At each end of two ceiling rails a block must stop a rolling carriage of about 770 kg that arrives at 150 mm/s. It sits in the rail's groove, 47 mm high and 25 mm deep, with 25 mm of aluminium behind the floor, and carries a rubber buffer of 18 mm diameter with an M6 × 12 stud on the groove's midline, 10 mm out from the floor. The buffer's seat is 2,147.5 mm from the rail's middle, the groove is free for 340 mm behind it, and each block takes about 1 kN along the rail. The yearly need is 600, for dry indoor use.

About 1 kN along the groove is a light load, so a plain sawn length of 6061 flat bar does. At 45 × 20 mm it drops into the 47 mm groove with 1 mm above and below, and lies flat on the floor. Half its 20 mm thickness puts the buffer's thread at the required 10 mm.

Two M8 screws, 160 mm apart, go through the 20 mm and into the rail. Shared between them, the knock is 500 N each. Their spacing also keeps the block straight in the groove. The block is 260 mm long and fits the free 340 mm.

Only one end is tapped M6. The bar is symmetrical about its midline, so the same piece, turned end for end, serves either end of either rail. Anodising finishes it.

A bare bar can be neither screwed down nor take the buffer. So the block has two 9 mm holes through the 20 mm, on the midline and 80 mm to each side of the middle, and an M6 thread 14 mm deep in the centre of one end, drilled 5 mm to a depth of 18 mm. That takes the buffer's 12 mm stud with 2 mm of thread to spare.

The model, in FreeCAD:

```python
"""End stop. The origin is the block's middle: x runs along the rail, with the buffer's end at +130, y toward the groove's floor, which is at +10, and z up the groove's height."""

import FreeCAD as App
import Part
from FreeCAD import Vector

STOP_L = 260
STOP_W = 20
STOP_H = 45


def drill(at, way, d, depth, tap, tap_depth):
    """The cutters of a drilled hole, from at along way. tap is its thread's diameter; threads are plain, at their major diameter."""
    tip = 0.3 * d
    return [Part.makeCylinder(tap / 2, tap_depth + 1, at - way, way),
            Part.makeCylinder(d / 2, depth - tip + 1, at - way, way),
            Part.makeCone(d / 2, 0, tip, at + way * (depth - tip), way)]


part = Part.makeBox(STOP_L, STOP_W, STOP_H, Vector(-STOP_L / 2, -STOP_W / 2, -STOP_H / 2))

# right through, for the M8 screws into the rail
for x in (-80, 80):
    part = part.cut(Part.makeCylinder(9 / 2, STOP_W + 2, Vector(x, -STOP_W / 2 - 1, 0), Vector(0, 1, 0)))

# M6, for the buffer's stud
for cutter in drill(Vector(STOP_L / 2, 0, 0), Vector(-1, 0, 0), 5, 18, 6, 14):
    part = part.cut(cutter)

result = part
Part.show(result)
```
